Frame of a 45 g camera head that tilts from 20° below to 10° above its rest, where the lens points 45° up. Datum: the tilt axis crossing the lens axis; "forward" is along the lens; left and right are as seen from in front.

- Bearings: 6.2 mm, from 32.5 to 34.5 mm out on each side.
- Motor pinion: 24 teeth, module 0.5, 24.5 to 30.5 mm to the left, 26.1 mm from the axis, to the rear and 15° below level. Ratio 3.33:1.
- Fixed stop ribs, 2 mm thick, 27.9 mm out each side: one from 15.5 to 22.5 mm in front of the axis, top 13.2 mm below it; one from directly under it to 7 mm behind, top 19.0 mm below. Stop 1° past each end.
- Sensor board: front face 8.5 mm forward, screws 31 by 19 mm apart.
- LED board, a ring: back 22.4 mm forward, screws 21 mm each side, 18.6 mm centre hole. On its back, 10.5 mm to the right and 13.3 to 19.3 mm below the lens axis, a socket with its plug, 8 mm wide and 2.95 mm deep. On its front, 16.5 mm below the lens axis, a motion sensor.
- Front bezel: four seats 28 mm forward, on the diagonals at 27.2 mm radius.
- Lens: 14 mm, front 31.6 mm forward. A foam ring round it, 14 by 21 mm and 3 mm thick, is pressed against the lens trim, whose back is 29.8 mm forward.

Drive: 0.057 N m. Keep LED light off the lens. 50,000 yearly.

Two boards, a bezel, trunnions and gear teeth must keep their places relative to each other, so I mould them as one piece. PC-ABS is stiff and tough enough, and in black it also stops stray light. A slide on each side forms arm, trunnion and teeth.

A 1.6 mm plate lies between the boards, with posts forward and back for all screws. A collar with a 14.6 mm bore rises round the lens, through the LED board. It ends 4 mm behind the lens's front, so it can't shade the lens alone: the foam ring on its end closes the last 2.2 mm to the trim.

The arms are 2.6 mm thick at the plate, and draft thins the left one to 2.3 mm at the teeth. Their 6 mm trunnions are hollow, to avoid sink marks, and 8 mm shoulders leave 0.2 mm of play on each side.

The ratio asks for 80 teeth in the full circle. Travel with overrun is 32°, or 7.1 teeth; the left arm carries eleven. The tooth force is 0.057 / 0.020, about 3 N, which is small over a 3.0 mm face.

Each arm ends in a tail of 23.5 mm radius, whose two edges meet the stop ribs.

The model, in build123d:

```python
"""Cradle. Its origin is the datum. The lens points straight up here, along z, not 45 degrees up as at rest; left is -x."""

from collections import namedtuple
from math import acos, atan2, cos, degrees, hypot, pi, radians, sin, sqrt, tan
from build123d import *

FACE_RISE = 45  # the camera's axis above level
TILT_RANGE = (-20, 10)
OVERRUN = 1  # the hard stops lie this far beyond each range
DRAFT = 0.5
LEAD_IN = 0.3
PLAY = 0.1
BOSS = 4.4
HARD_PILOT = 1.7  # in glass-filled nylon and PC-ABS
BOSS_CORE = 2.4
MODULE = 0.5
PRESSURE_ANGLE = 20
BACKLASH = 0.1
TILT_TEETH = 80
SECTOR_TEETH = range(-6, 5)  # counted from the one in mesh
TILT_MOTOR_DIP = 15
UPRIGHT_X = 33.5
UPRIGHT_T = 2
THREAD_DEPTH = 7
RIB_T = 1.2
TILT_STOP_Y = (-15.5, 0)
TILT_STOP_LAP = 4.5
BEZEL_SCREW_R = 27.2
BEZEL_POST = 28
BEZEL_SCREW_TURNS = (45, 135, 225, 315)
CRADLE_Z, CRADLE_TOP, CRADLE_R = 18.4, 20, 30
ARM_X, ARM_OUT, ARM_W, ARM_HUB, TAIL_R = 26.6, 29.2, 26, 6.5, 23.5
BRACE_T, BRACE_TOP = 1.6, 26.8
SECTOR_OUT, SECTOR_RIM = 29.9, 17.4
RING_REST = (6, -23.3)  # rib under the front motion sensor: length, place
TRUNNION_D, TRUNNION_BORE, TRUNNION_END, SHOULDER_D = 6, 3, 35.3, 8
COLLAR_BORE, COLLAR_D, COLLAR_TOP = 14.6, 17.8, 27.6
LEAD_WAY = (10, -12.6)  # notch for the ring board's plug: width, inner end
BOARD_T = 1
RING_Z = 22.4
RING_SCREW_X = 21
SENSOR_Z = 7.5
SENSOR_SCREWS = (31, 19)
Spot = namedtuple("Spot", "x y turn top")
RING_SPOT = Spot(10.5, -15, 0, False)
ARC = "arc"
Via = namedtuple("Via", "a b")
UP = (Align.CENTER, Align.CENTER, Align.MIN)
CUT = Mode.SUBTRACT


def polar(radius, angle):
    return radius * cos(radians(angle)), radius * sin(radians(angle))


def leg(radius, other):
    return sqrt(radius**2 - other**2)


def lean(height, draft=DRAFT):
    return abs(height) * tan(radians(draft))


def outline(*corners, on=Plane.XZ, centre=(0, 0)):
    """A closed sketch. ARC between two corners is an arc about the centre; a Via is a point that an arc passes."""
    edges, start, way = [], corners[0], None
    for corner in (*corners[1:], corners[0]):
        if corner == ARC:
            way = ARC
        elif isinstance(corner, Via):
            way = tuple(corner)
        else:
            if way == ARC:
                a, b = Vector(start) - Vector(centre), Vector(corner) - Vector(centre)
                way = Vector(centre) + (a + b).normalized() * a.length
            edges.append(Edge.make_line(start, corner) if way is None else Edge.make_three_point_arc(start, way, corner))
            start, way = corner, None
    with BuildSketch(on) as sketch:
        make_face(edges)
    return sketch.sketch


def section(frame):
    """The plane in which a shape is drawn that is revolved about the frame's z."""
    return Plane(frame * Plane.XZ.location)


def boss(d, root, tip, draft=DRAFT, mode=Mode.ADD):
    """A drafted round boss, or a cored hole: d across at its tip, wider toward its root."""
    radii = d / 2 + lean(tip - root, draft), d / 2
    with Locations((0, 0, min(root, tip))):
        Cone(*(radii if root < tip else radii[::-1]), abs(tip - root), align=UP, mode=mode)


def bore(d, z0, z1, mode=CUT):
    with Locations((0, 0, min(z0, z1))):
        Cylinder(d / 2, abs(z1 - z0), align=UP, mode=mode)


def pilot_hole(d, entry, end):
    """A drafted hole for a thread-forming screw, d across at half its depth."""
    boss(d - lean(end - entry), entry, end, mode=CUT)


def mouth(d, z, inward):
    """The lead-in of a bore that opens at z."""
    boss(d, z, z + inward * LEAD_IN, 45, CUT)


def rib(a, b, thick, root, tip):
    """A drafted rib from point a to point b."""
    middle, run = (Vector(a) + Vector(b)) / 2, Vector(b) - Vector(a)
    faces = []
    for z, more in ((root, 2 * lean(tip - root)), (tip, 0)):
        with BuildSketch(Plane.XY.offset(z)) as level:
            with Locations(middle):
                Rectangle(run.length + more, thick + more, rotation=degrees(atan2(run.Y, run.X)))
        faces.append(level.sketch)
    loft(faces, ruled=True)


def teeth(count, numbers, phase=0, shift=0):
    """Corners of involute teeth, for an outline."""
    pitch = MODULE * count / 2
    middle, thick = pitch + shift * MODULE, MODULE * (pi / 2 + 2 * shift * tan(radians(PRESSURE_ANGLE))) - BACKLASH / 2
    base, root, tip = pitch * cos(radians(PRESSURE_ANGLE)), middle - 1.25 * MODULE, middle + MODULE

    def involute(r):
        angle = acos(min(base / r, 1))
        return tan(angle) - angle

    def half(r):
        return degrees(thick / (2 * pitch) + involute(pitch) - involute(r))

    flank = [root, base, middle, tip] if base > root else [root, middle, tip]
    corners = []
    for number in numbers:
        for side, radii in ((-1, flank), (1, flank[::-1])):
            points = [polar(r, phase + 360 * number / count + side * half(r)) for r in radii]
            corners += [Via(*p) if r == middle else p for r, p in zip(radii, points)]
    return corners


BEZEL_SCREWS = [polar(BEZEL_SCREW_R, turn) for turn in BEZEL_SCREW_TURNS]
RING_SCREWS = [(-RING_SCREW_X, 0), (RING_SCREW_X, 0)]
SENSOR_POSTS = [(x * SENSOR_SCREWS[0] / 2, y * SENSOR_SCREWS[1] / 2) for x in (-1, 1) for y in (-1, 1)]


def on_head(tilt, y, z):
    """Where a point beside the tilt axis lies on the head, when that is tilted so far."""
    return polar(hypot(y, z), degrees(atan2(z, y)) - 90 + FACE_RISE + tilt)


mesh, step = -90 + FACE_RISE - TILT_MOTOR_DIP, 360 / TILT_TEETH
toothed, root = teeth(TILT_TEETH, SECTOR_TEETH, mesh), MODULE * (TILT_TEETH / 2 - 1.25)
first, last = mesh + (SECTOR_TEETH[0] - 0.7) * step, mesh + (SECTOR_TEETH[-1] + 0.7) * step
rim = [polar(root, first), *toothed, polar(root, last)]
(front, rear), down, up = TILT_STOP_Y, TILT_RANGE[0] - OVERRUN, TILT_RANGE[1] + OVERRUN
arm = [(ARM_W / 2, CRADLE_Z), (-ARM_W / 2, CRADLE_Z), on_head(up, front, TILT_STOP_LAP - leg(TAIL_R, front)), on_head(up, front, -leg(TAIL_R, front)), ARC,
       on_head(down, rear, -TAIL_R), on_head(down, rear, -ARM_HUB)]
with BuildPart() as cradle:
    # Each arm ends in a tail that meets the tilt stops; the left one carries the sector
    extrude(outline(*arm, *rim, (ARM_HUB, 0), on=Plane.YZ.offset(-ARM_OUT)), amount=ARM_OUT - ARM_X, dir=(1, 0, 0))
    extrude(outline(*rim, polar(SECTOR_RIM, last), ARC, polar(SECTOR_RIM, first), on=Plane.YZ.offset(-SECTOR_OUT)), amount=SECTOR_OUT - ARM_OUT, dir=(1, 0, 0))
    extrude(outline(*arm, ARC, (ARM_HUB, 0), on=Plane.YZ.offset(ARM_X)), amount=ARM_OUT - ARM_X, dir=(1, 0, 0))
    spread = ARM_X + lean(CRADLE_Z + CRADLE_R)
    extrude(outline((-ARM_X, CRADLE_Z), (-spread, -CRADLE_R), (spread, -CRADLE_R), (ARM_X, CRADLE_Z)), amount=CRADLE_R, both=True, mode=CUT)
    with Locations(Rot(0, 90, 0), Rot(0, -90, 0)):
        boss(SHOULDER_D, ARM_OUT, UPRIGHT_X - UPRIGHT_T / 2 - 2 * PLAY, 1)
        bore(TRUNNION_D, ARM_OUT, TRUNNION_END - LEAD_IN, Mode.ADD)
        boss(TRUNNION_D - 2 * LEAD_IN, TRUNNION_END - LEAD_IN, TRUNNION_END, 45)
        boss(TRUNNION_BORE, TRUNNION_END, ARM_X, mode=CUT)
    with BuildSketch(Plane.XY.offset(CRADLE_Z)):
        Circle(CRADLE_R)
        Rectangle(2 * ARM_OUT, 3 * CRADLE_R, mode=Mode.INTERSECT)
        Rectangle(2 * ARM_OUT, ARM_W)
        with Locations((RING_SPOT.x, LEAD_WAY[1])):
            Rectangle(LEAD_WAY[0], CRADLE_R, align=(Align.CENTER, Align.MAX), mode=CUT)
    extrude(amount=CRADLE_TOP - CRADLE_Z)
    # Front: collar round the lens, bosses for ring board and bezel; back: posts for the sensor board
    boss(COLLAR_D, CRADLE_TOP, COLLAR_TOP)
    boss(COLLAR_BORE, CRADLE_Z, COLLAR_TOP, mode=CUT)
    mouth(COLLAR_BORE, CRADLE_Z, 1)
    with Locations(*RING_SCREWS):
        boss(BOSS, CRADLE_TOP, RING_Z, 1)
    rib((-RING_REST[0] / 2, RING_REST[1]), (RING_REST[0] / 2, RING_REST[1]), RIB_T, CRADLE_TOP, RING_Z)
    with Locations(*BEZEL_SCREWS):
        boss(BOSS, CRADLE_TOP, BEZEL_POST)
    # A curved wall over each arm ties two posts, and carries a push on the face
    root, tip = BRACE_T / 2 + lean(BRACE_TOP - CRADLE_TOP, 1), BRACE_T / 2
    for turn in BEZEL_SCREW_TURNS[1::2]:
        revolve(outline((BEZEL_SCREW_R - root, CRADLE_TOP), (BEZEL_SCREW_R + root, CRADLE_TOP), (BEZEL_SCREW_R + tip, BRACE_TOP), (BEZEL_SCREW_R - tip, BRACE_TOP), on=section(Rot(0, 0, turn))),
                Axis.Z, 90)
    with Locations(*SENSOR_POSTS):
        boss(BOSS, CRADLE_Z, SENSOR_Z + BOARD_T)
    for x, y in SENSOR_POSTS:
        rib((x, y - y / abs(y)), (x / abs(x) * (ARM_X + 0.5), y - y / abs(y)), RIB_T, CRADLE_Z, CRADLE_Z - 4)
    for places, top in ((RING_SCREWS, RING_Z), (BEZEL_SCREWS, BEZEL_POST)):
        with Locations(*places):
            pilot_hole(HARD_PILOT, top, CRADLE_Z)
    with Locations(*SENSOR_POSTS):
        pilot_hole(HARD_PILOT, SENSOR_Z + BOARD_T, SENSOR_Z + BOARD_T + THREAD_DEPTH)
        boss(BOSS_CORE, CRADLE_TOP, SENSOR_Z + BOARD_T + THREAD_DEPTH, 1, CUT)

result = cradle.part
```
